This shaft turns a gearmotor's rotation into a plunger's stroke in an oil pump. Heights are from the plunger's axis, z = 0, with the motor above.

- Cam ring: bearing 608 (8 x 22 x 7) centred at z = 0, running 1.8 mm off the shaft's axis.
- Main bearings: two 6002 (15 x 32 x 9), from 8.1 to 17.1 and from 30.1 to 39.1. They slide into one housing bore from below, already on the shaft.
- Lip seal for a 12 mm shaft: 42.8 to 49.8, fitted in the housing beforehand.
- Coupling: 8 mm bore, from z = 53, set screw at 58. The motor's shaft comes down to 69.
- Crankcase floor: z = −9.

The plunger pushes sideways with 785 N at z = 0. Torque is 1.5 N m, 2.2 at most. All runs in oil except the coupling end. Yearly need: 40.

Shaft and crank pin are one piece of 42CrMo4, turned from bar with the pin cut in an offset chucking, then ground on the bearing seats and the seal land. The land is plunge-ground, without feed, as a spiral left by turning can carry oil past the lip. One piece works because the 8 mm pin reaches only 4 + 1.8 = 5.8 mm from the axis, inside the 15 mm journal, so the lower main bearing goes on over it.

A collar 19 mm across and 13 mm long keeps their inner rings apart. The cam bearing rests against the journal's end face, and a circlip holds it. At the pin's root, in the 7.4 mm undercut, 785 N x 3.5 mm gives 2750 / 39.8 = 69 MPa. The undercuts let the grinding wheel run out and the rings meet their shoulders.

The 12 mm seal land ends in a taper that opens the lip as the shaft comes up from below. The 8 mm end has a 1 mm deep flat for the set screw and stops at z = 67, 2 mm short of the motor's shaft.

The part in build123d (millimetres):

```python
"""Pump shaft, motor end up. z = 0 is the top face of the manifold, the block that holds the crankcase, 25 above the plunger's axis."""

import math
from build123d import *

MANIFOLD_T = 40
PLUNGER_Z = 15
THROW = 1.8
LEDGE_Z = 23
MAIN_BEARING, CAM_BEARING = (15, 32, 9, 20.4), (8, 22, 7, 12.5)  # ISO 15 sizes 6002 and 608: bore, outside, width, inner ring
SHAFT_COLLAR_D, SHAFT_COLLAR_L, SEAL_LAND_D, SHAFT_END_D, SHAFT_FLAT = 19, 13, 12, 8, 7
LANTERN_Z = 26
COUPLING_Z = 28
SHAFT_TOP = 42
LOWER_BEARING_Z = LEDGE_Z - MANIFOLD_T + 0.1  # this and the next three from the manifold's top face
UPPER_BEARING_Z = LOWER_BEARING_Z + MAIN_BEARING[2] + SHAFT_COLLAR_L
BEARING_TOP = UPPER_BEARING_Z + MAIN_BEARING[2]
CAM_Z = PLUNGER_Z - MANIFOLD_T - CAM_BEARING[2] / 2
UP = (Align.CENTER, Align.CENTER, Align.MIN)


def half_section(corners):
    """Half the section of a round piece. A corner is (r, z), or (r, z, chamfer or fillet, size)."""
    with BuildSketch(Plane.XZ) as section:
        Polygon(*[c[:2] for c in corners], align=None)
        for treat, size in dict.fromkeys(c[2:] for c in corners if len(c) > 2):
            spots = [Vector(c[:2]) for c in corners if c[2:] == (treat, size)]
            treat([v for v in section.vertices() if any((Vector(v) - s).length < 1e-6 for s in spots)], size)
    return section.sketch


def groove(root_d, z, width, outer_d=200):
    return half_section([(root_d / 2, z), (outer_d / 2, z), (outer_d / 2, z + width), (root_d / 2, z + width)])


JOURNAL_D, PIN_D = MAIN_BEARING[0] + 0.008, CAM_BEARING[0] + 0.006  # k5
CRANK_Z, PIN_END, CLIP_ROOT_D, CLIP_GROOVE_W = CAM_Z + CAM_BEARING[2], CAM_Z - 2.5, 7.6, 0.9
SHAFT_END_Z, COLLAR_Z, LAND_Z = LANTERN_Z + 1, UPPER_BEARING_Z - SHAFT_COLLAR_L, BEARING_TOP + 0.5
RELIEF_R, RELIEF_DEPTH, RELIEF_W, RELIEF_ANGLE = 0.6, 0.3, 2.5, 15  # DIN 509, form E


def relief(d, z, way):
    """Corners of the undercut where a ground seat meets its shoulder at z, from the seat inward; way is 1 if the seat lies above."""
    ramp = RELIEF_DEPTH / math.tan(math.radians(RELIEF_ANGLE))
    return [(d / 2, z + way * RELIEF_W), (d / 2 - RELIEF_DEPTH, z + way * (RELIEF_W - ramp)), (d / 2 - RELIEF_DEPTH, z, fillet, RELIEF_R)]


PUMP_SHAFT = [(0, CRANK_Z), (JOURNAL_D / 2, CRANK_Z, chamfer, 0.5), *relief(JOURNAL_D, COLLAR_Z, -1), (SHAFT_COLLAR_D / 2, COLLAR_Z, chamfer, 0.3),
              (SHAFT_COLLAR_D / 2, UPPER_BEARING_Z, chamfer, 0.3), *relief(JOURNAL_D, UPPER_BEARING_Z, 1)[::-1], (JOURNAL_D / 2, LAND_Z, chamfer, 0.5), *relief(SEAL_LAND_D, LAND_Z, 1)[::-1],
              (SEAL_LAND_D / 2, SHAFT_END_Z - 2.5), (SEAL_LAND_D / 2 - 0.9, SHAFT_END_Z), (SHAFT_END_D / 2 - 0.01, SHAFT_END_Z, fillet, RELIEF_R), (SHAFT_END_D / 2 - 0.01, SHAFT_TOP, chamfer, 0.5), (0, SHAFT_TOP)]
CRANK_PIN = [(0, PIN_END), (PIN_D / 2, PIN_END, chamfer, 0.4), *relief(PIN_D, CRANK_Z, -1), (PIN_D / 2 + 0.8, CRANK_Z), (PIN_D / 2 + 0.8, CRANK_Z + 1), (0, CRANK_Z + 1)]

with BuildPart() as pin:
    revolve(half_section(CRANK_PIN), Axis.Z)
    revolve(groove(CLIP_ROOT_D, CAM_Z - CLIP_GROOVE_W, CLIP_GROOVE_W), Axis.Z, mode=Mode.SUBTRACT)  # DIN 471
with BuildPart() as shaft:
    revolve(half_section(PUMP_SHAFT), Axis.Z)
    with Locations((-THROW, 0, 0)):
        add(pin.part)
    with Locations((SHAFT_FLAT, 0, COUPLING_Z)):
        Box(SHAFT_END_D, SHAFT_END_D, SHAFT_TOP, align=UP, mode=Mode.SUBTRACT)

result = shaft.part
```
